Design the lower half of a split bearing that carries and locks the tilting head of a laser marker's rotary chuck. All positions count from the pivot axis.

- Journal: 34.95 mm, turned by hand when free.
- Upper half: a separate cap, 13 mm thick, whose flat underside is 1 mm above the axis. Its front must be held at that height while its rear is pulled down.
- An M6 screw comes down through the cap 54 behind the axis, to 13.5 below it, and pulls 5 kN.
- The cap has an M6 thread 31 in front, for a screw from below that pulls 10 kN. A slot 39 in front takes a 4 mm pin standing 6 mm high.
- Base: a groove 13.1 wide, its floor 50.5 below the axis, from 45 in front to 62 behind. M6 screws rise 13.7 mm above that floor, 19.5 in front and 36.5 behind, and a 4 mm dowel stands 6 mm up 8.5 behind.
- Axial room at the journal: 13.4 mm.
- Loads: 13.7 kN down on the bore, 40 N m about the axis.
- Yearly need: 600.

The journal presses down on the bore and the two cap screws pull up on either side, so the clamping force closes within this part and bends it. A solid block suits that: 6061-T6 plate, 13 mm thick, milled and bored. The bore stays dry, because oil would cost a third of the grip.

The top face is 1 mm below the axis, which leaves a 2 mm split under the cap. At the front a heel, 18 × 10 mm and 2 high, fills the split and holds the cap at its height. The rear stays open so that the screw there can pull the cap down. The heel is finished with the bore, because their relative height decides how the cap sits.

The front screw passes up through the heel itself, so its 10 kN presses metal on metal and does not bend the cap. Its head sits in a 6.5 mm deep counterbore in the sole, clear of the base. The pin is pressed 6 mm deep, through the heel into the block. The rear thread is 15 mm deep, of which the screw uses 12.5.

The model, in build123d:

```python
"""Clamp upright."""

from build123d import *

EDGE = 0.5  # chamfer of outside edges, and lead-in of the bore
PITCH = {3: 0.5, 4: 0.7, 5: 0.8, 6: 1, 8: 1.25}  # ISO coarse threads
CLEARANCE = {3: 3.4, 6: 6.6}  # ISO 273 holes
COUNTERBORE_D = 10.5  # for an M6 cap screw
COUNTERBORE_DEPTH = 6.5
AXIS_HEIGHT = 57
BASE_T = 8
BASE_REAR = 62  # behind the pivot; the front edge lies one drum radius before it
GROOVE_DEPTH = 1.5  # the upright stands in a groove
FOOT_SCREW_PITCH = 56
FOOT_THREAD = 16
DOWEL_D = 4  # the base's dowel and the heel's pin
DOWEL_FIT = 0.02  # reamed so much under where a pin is pressed in, and over where it slides
DOWEL_DEPTH = 9
DRUM_R = 45
UPRIGHT_T = 13
SHOULDER_H = 13  # above the pivot
SHOULDER_R = 3.5
CLAMP_JOURNAL_D = 35  # the bore, 0.05 over the journal
SPLIT = 2
PINCH_AT = 54
PINCH_THREAD = 15
HEEL_AT, HEEL_L, HEEL_W, HEEL_R = -34, 18, 10, 2  # the pad inside the split on which the cap's front is seated
HEEL_DOWEL_AT, HEEL_DOWEL_IN = -39, 6  # keeps the cap flush with the upright
FRONT_SCREW_AT = -31  # draws the cap onto the heel with 10 kN, and stays tight when the tilt is freed
BASE_L = DRUM_R + BASE_REAR
BASE_MIDDLE = BASE_REAR - BASE_L / 2
FOOT_Z = BASE_T - GROOVE_DEPTH
FOOT = FOOT_Z - AXIS_HEIGHT
FOOT_SCREWS = (BASE_MIDDLE - FOOT_SCREW_PITCH / 2, BASE_MIDDLE + FOOT_SCREW_PITCH / 2)
DOWN = (Align.CENTER, Align.CENTER, Align.MAX)


def drill_depth(size, thread):
    """A blind tapped hole is drilled three pitches past its thread."""
    return thread + 3 * PITCH[size]


def hole(d, depth):
    """A plain hole down from each current location."""
    Cylinder(d / 2, depth, align=DOWN, mode=Mode.SUBTRACT)


def mouth(d, size=EDGE):
    """A 45 degree lead-in on a hole at each current location."""
    Cone(d / 2, d / 2 + size, size, align=DOWN, mode=Mode.SUBTRACT)


def tapped_hole(size, thread):
    hole(size, thread)
    hole(size - PITCH[size], drill_depth(size, thread))


def end_edges(part, axis=Axis.Z):
    """The outlines of a plate's two broad faces."""
    faces = part.faces().filter_by(axis).sort_by(axis)
    return faces[0].outer_wire().edges() + faces[-1].outer_wire().edges()


def upright_outline(low, high):
    """The upright's outline about the pivot, between two heights; x points to the rear and y up."""
    with BuildSketch() as outline:
        with Locations((-DRUM_R, FOOT)):
            Rectangle(BASE_L, -FOOT, align=Align.MIN)
        Rectangle(BASE_REAR, SHOULDER_H, align=Align.MIN)
        Circle(DRUM_R)
        fillet(outline.vertices().filter_by_position(Axis.Y, SHOULDER_H - 1, SHOULDER_H + 1).sort_by(Axis.X)[0], SHOULDER_R)
        with Locations((-DRUM_R, low)):
            Rectangle(BASE_L, high - low, align=Align.MIN, mode=Mode.INTERSECT)
    return outline.sketch


def on_edge(along, height, facing):
    """A place in the middle of an upright's thickness, on a face that looks up (1) or down (-1)."""
    return Location((along, height, UPRIGHT_T / 2), (-90 * facing, 0, 0))


def pivot_bore(d):
    with Locations((0, 0, UPRIGHT_T), Location((0, 0, 0), (180, 0, 0))):
        hole(d, UPRIGHT_T)
        mouth(d)


def foot_holes():
    with Locations(*[on_edge(at, FOOT, -1) for at in FOOT_SCREWS]):
        tapped_hole(6, FOOT_THREAD)
    with Locations(on_edge(BASE_MIDDLE, FOOT, -1)):
        hole(DOWEL_D + DOWEL_FIT, DOWEL_DEPTH)


with BuildPart() as upright:
    extrude(upright_outline(FOOT, -SPLIT / 2), amount=UPRIGHT_T)
    chamfer(end_edges(upright), EDGE)
    with BuildSketch(Plane(on_edge(HEEL_AT, -SPLIT / 2, 1))):
        RectangleRounded(HEEL_L, HEEL_W, HEEL_R)
    extrude(amount=SPLIT)
    pivot_bore(CLAMP_JOURNAL_D)
    foot_holes()
    with Locations(on_edge(PINCH_AT, -SPLIT / 2, 1)):
        tapped_hole(6, PINCH_THREAD)
    with Locations(on_edge(HEEL_DOWEL_AT, SPLIT / 2, 1)):
        hole(DOWEL_D - DOWEL_FIT, HEEL_DOWEL_IN)
    with Locations(on_edge(FRONT_SCREW_AT, FOOT, -1)):
        hole(CLEARANCE[6], SPLIT / 2 - FOOT)
        hole(COUNTERBORE_D, COUNTERBORE_DEPTH)

result = upright.part
```
